- Holds a rotor motor on the end of a drone's arm. Datum: motor axis, at the level of the motor's foot; the arm comes from -x.
- Arm: 40 mm tube, rising 5° outward. Its end is centred 42 mm inboard and 26 mm below the datum.
- A separate cap closes over the tube's top from 24 to 50 mm behind that end. It is 54 mm wide, with M3 screws 23.5 mm to each side and an M4 cross bolt, all 37 mm from the tube's end.
- Motor: 48 mm foot, four M4 threads on a 40 mm circle, at 45° to the arm. Between the threads, four scallops of 20 mm diameter, centred 26.5 mm from the axis, open the foot's edge for air.
- Speed controller below: 44 x 32 x 22 mm, M3 screws at x = ±17.
- Cover screws, 2.9 mm thread-forming, pass at (22, 20.5) and (-22, -20.5).
- Wires: two of 4 mm, one of 2.5 mm and a pair of 1.4 mm come out of the tube's end. The motor's three, of 2.5 mm, pass down to the controller at x = 32.
- Load: 79 N upward, 2.8 N m about the axis, and 9 N m of tilting from the propeller.
- Cooling air must reach the motor from below. Rain.
- 200 a year.

One milled block of 6061-T6 keeps the tube's seat and the motor's seat true to each other, 5° apart, with no joint between them.

The tube sits 50 mm deep in a 40.05 mm bore. The bore is closed round the tube near its end and open on top where the cap clamps. The cross bolt, in a close 4.1 mm hole, keeps the tube from turning.

The motor stands on a 4 mm shelf with a 2 mm rib under each edge. At the vents, 29 mm behind the axis, 79 x 0.029 + 9 = 11.3 N m bend it. The ribs are about 21 mm deep there and keep the stress near 20 MPa. The controller fits between them.

Four 9 mm vents, about 250 mm² in all, pass air beside and behind the controller. The controller covers the 26 mm hole in the middle, which passes none; with the controller off, it gives access to the motor's shaft screw. The motor's screws are countersunk from below, so the controller lies flat. Blind 5 mm holes along the socket save weight.

The model, in CadQuery:

```python
"""Motor mount. The origin is on the tube's axis, 10 mm from its end, and x runs along the tube toward the drone's body; the brief's datum lies at (-54.1, 0, 22).
POD_IN_MOUNT gives the brief's axes, but with z = 0 at 14 mm above the motor's foot."""

import math
import cadquery as cq

PLATE = 1.5
BAY = 60  # clear height between the two plates of the drone's body, which hold the arm's inner end
LOWER_Z = 422
BAY_Z = LOWER_Z + PLATE
MID_Z = BAY_Z + BAY / 2
CLEAR = {3: 3.4, 4: 4.5, 5: 5.5, 6: 6.6}
DIHEDRAL = 5
TUBE_L = 280
SOCKET_D, SOCKET_DEPTH, SOCKET_THROAT, SOCKET_LEAD = 40.05, 50, 37, 0.6
COLLAR = [(27, 12), (13, 25)]  # a quarter of the socket's octagon
COLLAR_W, COLLAR_H = COLLAR[0][0], COLLAR[1][1]
NECK_L = 14
CAP_L = 26
MOUTH = NECK_L + CAP_L
CROSS_X = NECK_L + CAP_L / 2
CROSS_D = 4.1  # a close fit on the bolt that clocks the tube; the motors are levelled on a jig before the caps are drawn down
CAP_SCREW_Y = 23.5
CAP_TAP = 10
HOLLOW_D = 5
HOLLOW_R = 23.7
HOLLOW_END = 2
NOSE_HOLLOWS = (48, 62)
POCKET_X, POCKET_W, POCKET_Z, POCKET_Y = 7, 9, 12.5, 20.5
DIMPLE_D, DIMPLE_Z, DIMPLE_DEPTH = 4, 3.5, 3
ROOT_L = 38  # length of the block that holds the arm's inner end between those plates
MOUNT_REACH = 52  # from the socket's neck to the motor's axis
MOUNT_WALL, MOUNT_KEEL, MOUNT_KNEE, MOUNT_THROAT_END, MOUNT_FILLET, MOTOR_SINK = 3, 0, (-9, -4), -24, 6.5, 9
SHELF_RIB, SHELF_ROOT = 2, -39  # a rib under each edge runs from the shelf's tip to the socket's knee
SHELF_Z, SHELF_T, SHELF_END, SHELF_HOLE, SHELF_VENT_D, SHELF_VENTS = -14, 4, 28, 26, 9, [(0, 20), (0, -20), (-29, 8), (-29, -8)]
ARM_RUN = TUBE_L + ROOT_L / 2 + 2 * (MOUTH - SOCKET_DEPTH)
POD_Z = 518.5
MOUNT_DROP = POD_Z - MID_Z - ARM_RUN * math.sin(math.radians(DIHEDRAL))
FOOT_PCD = 40
POD_BOTTOM = -68
POD_SCREW = (22, 20.5)
ESC_SCREW_X = 17


def whole(half):
    """A closed outline from its +x half."""
    return [*half, *[(-x, y) for x, y in reversed(half) if x]]


def quartered(quarter):
    return whole([*[(x, -y) for x, y in reversed(quarter)], *quarter])


MOUNT_IN_POD = (
    cq.Location((-MOUNT_REACH, 0, -MOUNT_DROP))
    * cq.Location((0, 0, 0), (0, 0, 1), 180)
    * cq.Location((0, 0, 0), (0, 1, 0), DIHEDRAL)
)
POD_IN_MOUNT = MOUNT_IN_POD.inverse
MOUNT_BACK = MOUTH - SOCKET_DEPTH
MOUNT_REAR = MOUNT_BACK - MOUNT_WALL
POD_SCREWS = [POD_SCREW, (-POD_SCREW[0], -POD_SCREW[1])]
ESC_SCREWS = [(ESC_SCREW_X, 0), (-ESC_SCREW_X, 0)]


def hollows(side, length):
    """The lightening holes of the socket's upper (1) or lower (-1) half."""
    points = [
        (end * HOLLOW_R * math.cos(math.radians(angle)), side * HOLLOW_R * math.sin(math.radians(angle)))
        for angle in NOSE_HOLLOWS
        for end in (1, -1)
    ]
    return cq.Workplane("YZ", origin=(MOUNT_BACK, 0, 0)).pushPoints(points).circle(HOLLOW_D / 2).extrude(length)


def mount_side():
    """The motor mount seen from the side: the shelf is level, the socket follows the arm."""

    def shelf(x, z):
        place = (POD_IN_MOUNT * cq.Location((x, 0, z))).toTuple()[0]
        return place[0], place[2]

    top, under = shelf(SHELF_END, SHELF_Z), shelf(SHELF_END, SHELF_Z - SHELF_T)
    slope = math.tan(math.radians(DIHEDRAL))
    outline = [
        (MOUTH, -COLLAR_H),
        (MOUTH, COLLAR_H),
        (top[0] + (COLLAR_H - top[1]) / slope, COLLAR_H),
        top,
        under,
        MOUNT_KNEE,
        (MOUNT_KEEL, -COLLAR_H),
    ]
    return (
        cq.Workplane("XZ", origin=(0, COLLAR_W, 0))
        .polyline(outline)
        .close()
        .extrude(2 * COLLAR_W)
        .edges(cq.selectors.NearestToPointSelector((MOUNT_KNEE[0], 0, MOUNT_KNEE[1])))
        .fillet(MOUNT_FILLET)
    )


# octagonal nose and the block behind it, trimmed to the side view
nose = cq.Workplane("YZ", origin=(MOUNT_REAR, 0, 0)).polyline(quartered(COLLAR)).close().extrude(MOUTH - MOUNT_REAR)
rear = (
    cq.Workplane("YZ", origin=(-90, 0, 0))
    .rect(2 * COLLAR_W, 2 * COLLAR_H)
    .extrude(MOUNT_REAR + 90)
)
mount = nose.union(rear).intersect(mount_side())

# the tube's seat, with its lead-in and throat
seat = (
    cq.Workplane("XZ")
    .polyline([
        (MOUNT_THROAT_END, 0),
        (MOUTH, 0),
        (MOUTH, SOCKET_D / 2 + SOCKET_LEAD),
        (MOUTH - SOCKET_LEAD, SOCKET_D / 2),
        (MOUNT_BACK, SOCKET_D / 2),
        (MOUNT_BACK, SOCKET_THROAT / 2),
        (MOUNT_THROAT_END, SOCKET_THROAT / 2),
    ])
    .close()
    .revolve(360, (0, 0), (1, 0))
)
cap = cq.Workplane("XY", origin=(CROSS_X, 0, 0)).rect(CAP_L, 2 * COLLAR_W).extrude(COLLAR_H)
mount = mount.cut(seat).cut(cap)

# cap screws and cross bolt
cap_screws = [(0, CAP_SCREW_Y), (0, -CAP_SCREW_Y)]
mount = (
    mount.copyWorkplane(cq.Workplane("XY", origin=(CROSS_X, 0, 0)))
    .pushPoints(cap_screws)
    .hole(3, CAP_TAP)
    .pushPoints(cap_screws)
    .hole(2.5, CAP_TAP + 1.5)
    .pushPoints([(0, 0)])
    .hole(CROSS_D, COLLAR_H)
)

# pockets and dimples in both flanks
pockets = (
    cq.Workplane("XZ", origin=(0, COLLAR_W, 0))
    .pushPoints([(POCKET_X, POCKET_Z + 6), (POCKET_X, -POCKET_Z - 6)])
    .slot2D(2 * 6 + POCKET_W, POCKET_W, 90)
    .extrude(COLLAR_W - POCKET_Y)
    .pushPoints([(POCKET_X, DIMPLE_Z), (POCKET_X, -DIMPLE_Z)])
    .circle(DIMPLE_D / 2)
    .extrude(DIMPLE_DEPTH)
)
mount = mount.cut(pockets).cut(pockets.mirror("XZ"))

# channel between the shelf's ribs
channel = (
    cq.Workplane("XY")
    .box(
        SHELF_END + 2 * MOUNT_FILLET - SHELF_ROOT,
        2 * (COLLAR_W - SHELF_RIB),
        SHELF_Z - SHELF_T - POD_BOTTOM,
        centered=(False, True, False),
    )
    .edges("|Z")
    .fillet(MOUNT_FILLET)
    .translate((SHELF_ROOT, 0, POD_BOTTOM))
)
mount = mount.cut(cq.Workplane(obj=channel.val().moved(POD_IN_MOUNT)))

mount = mount.cut(hollows(1, NECK_L - MOUNT_BACK)).cut(hollows(-1, SOCKET_DEPTH - HOLLOW_END))

# holes in the shelf; the motor's screws are sunk from below
shelf_top = cq.Plane(POD_IN_MOUNT * cq.Location((0, 0, SHELF_Z)))
shelf_under = cq.Plane(POD_IN_MOUNT * cq.Location((0, 0, SHELF_Z - SHELF_T), (1, 0, 0), 180))
mount = (
    mount.copyWorkplane(cq.Workplane(shelf_top))
    .pushPoints([(0, 0)])
    .hole(SHELF_HOLE, SHELF_T)
    .pushPoints(SHELF_VENTS)
    .hole(SHELF_VENT_D, SHELF_T)
    .pushPoints(POD_SCREWS)
    .hole(CLEAR[3], SHELF_T)
    .pushPoints(ESC_SCREWS)
    .hole(3, SHELF_T)
    .copyWorkplane(cq.Workplane(shelf_under))
    .polarArray(FOOT_PCD / 2, 45, 360, 4)
    .cskHole(CLEAR[4], MOTOR_SINK, 90)
)

result = mount
```
